- Three push keys on a floor robot's top, each pressing its own switch. They must spring back and not rattle.
- Datum: floor under the robot's centre; x right, y ahead, z up.
- Opening: the part right of x = 70.8 of a round-ended slot 25.2 wide and 55.7 long, centred on (69.5, 45) and lying along y. The deck there spans z 66.5 to 68.5, and a top plate ends at z 71.
- Switches: tops at z 66, at x 76 and y 27, 45 and 63.
- Locators: two deck pegs of 2 diameter reach 2 down from z 66.5 at (90, 36) and (90, 54).
- The switch board ends at x 84.5; beyond it there is free room under the deck as far as x 92.9. From there on, at y below 28.4, the deck is open and a drive wheel's cover rises through it.
- Load: a finger, many times a day.
- Yearly need: 60,000 sets.

Three loose keys would need three springs and three fittings. One ABS moulding does it all: the keys hang on thin arms from a common spine, which is glued under the deck on its two pegs.

Each arm is 3 mm wide and 1.2 mm thick, with about 6 mm free between key and spine. A plunger under each key stops 0.4 mm above its switch, so tolerances can't hold a switch down. Closing that gap takes about 0.8 N. A push switch of this kind then travels about 0.25 mm itself, so a full press bends the arm by 0.65 mm and takes 0.8 × 0.65 / 0.4 = 1.3 N for the arm alone. With 11.8 mm of lever, the arm's root then sees 1.3 × 11.8 / 0.72 = 21 MPa, about half of ABS's yield stress and still low enough to repeat for years.

The arms lie 0.4 mm below the deck and so move freely. The keys are hollow, with 1.3 mm walls and a 1.4 mm top, and stand 0.2 mm above the plate for a finger to find. Gaps of 1 mm part them.

The part in CadQuery (millimetres):

```python
"""Key set. Three keys on springy arms."""

from math import acos, cos, sin
import cadquery as cq

DRAFT = 1
PLAY = 0.3  # between mouldings that pass each other
GLUE = 0.1  # play of a glued seat
DECK_Z = 66.5
PLATE_TOP = 71
PANEL = (69.5, 45)
PANEL_L = 55.5
PANEL_W = 25
PANEL_SPLIT = 70.8
KEY_PITCH = 18
KEY_X = 76
SPINE_X = 90
KEY_BOARD_TOP = 61
KEY_SWITCH_H = 5
KEY_GAP = 0.4
KEY_ARM_T = 1.2

KEY_YS = [PANEL[1] + k * KEY_PITCH for k in (-1, 0, 1)]
SPINE_PEGS = [(SPINE_X, PANEL[1] + side * KEY_PITCH / 2) for side in (1, -1)]

bottom = DECK_Z - 0.4 - KEY_ARM_T


def keys(inset, top):
    """The three key blocks, inset all round, that narrow by the draft from the bottom to the top."""
    r = PANEL_W / 2 - 0.25 - inset
    x0 = PANEL_SPLIT + PLAY + inset
    x1 = PANEL[0] + r
    half = KEY_PITCH / 2 - 0.5 - inset
    y0 = KEY_YS[2] - half
    yc = PANEL[1] + (PANEL_L - PANEL_W) / 2  # centre of the panel's round end
    a = acos((x0 - PANEL[0]) / r)

    plane = cq.Workplane("XY", origin=(0, 0, bottom))
    middle = (
        plane.center((x0 + x1) / 2, PANEL[1])
        .rect(x1 - x0, 2 * half)
        .extrude(top - bottom, taper=DRAFT)
    )
    end = (
        plane.moveTo(x0, y0)
        .lineTo(x1, y0)
        .lineTo(x1, yc)
        .threePointArc(
            (PANEL[0] + r * cos(a / 2), yc + r * sin(a / 2)),
            (x0, yc + r * sin(a)),
        )
        .close()
        .extrude(top - bottom, taper=DRAFT)
    )
    return middle.union(end).union(end.mirror("XZ", (0, PANEL[1], 0)))


arms = (
    cq.Workplane("XY", origin=(0, 0, bottom))
    .pushPoints([((KEY_X + 2 + SPINE_X) / 2, y) for y in KEY_YS])
    .rect(SPINE_X - KEY_X - 2, 3)
    .extrude(KEY_ARM_T)
)
spine = (
    cq.Workplane("XY", origin=(SPINE_X, PANEL[1], bottom))
    .rect(4.4, 2 * KEY_PITCH + 3)
    .extrude(DECK_Z - bottom)
)
plungers = (
    cq.Workplane("XY", origin=(0, 0, PLATE_TOP - 1.2))
    .pushPoints([(KEY_X, y) for y in KEY_YS])
    .circle(2.2 / 2)
    .extrude(KEY_BOARD_TOP + KEY_SWITCH_H + KEY_GAP - (PLATE_TOP - 1.2), taper=DRAFT)
)
peg_holes = (
    cq.Workplane("XY", origin=(0, 0, bottom))
    .pushPoints(SPINE_PEGS)
    .circle((2 + GLUE) / 2)
    .extrude(DECK_Z - bottom)
)

result = (
    keys(0, PLATE_TOP + 0.2)
    .union(arms)
    .union(spine)
    .cut(keys(1.3, PLATE_TOP - 1.2))
    .union(plungers)
    .cut(peg_holes)
)
```
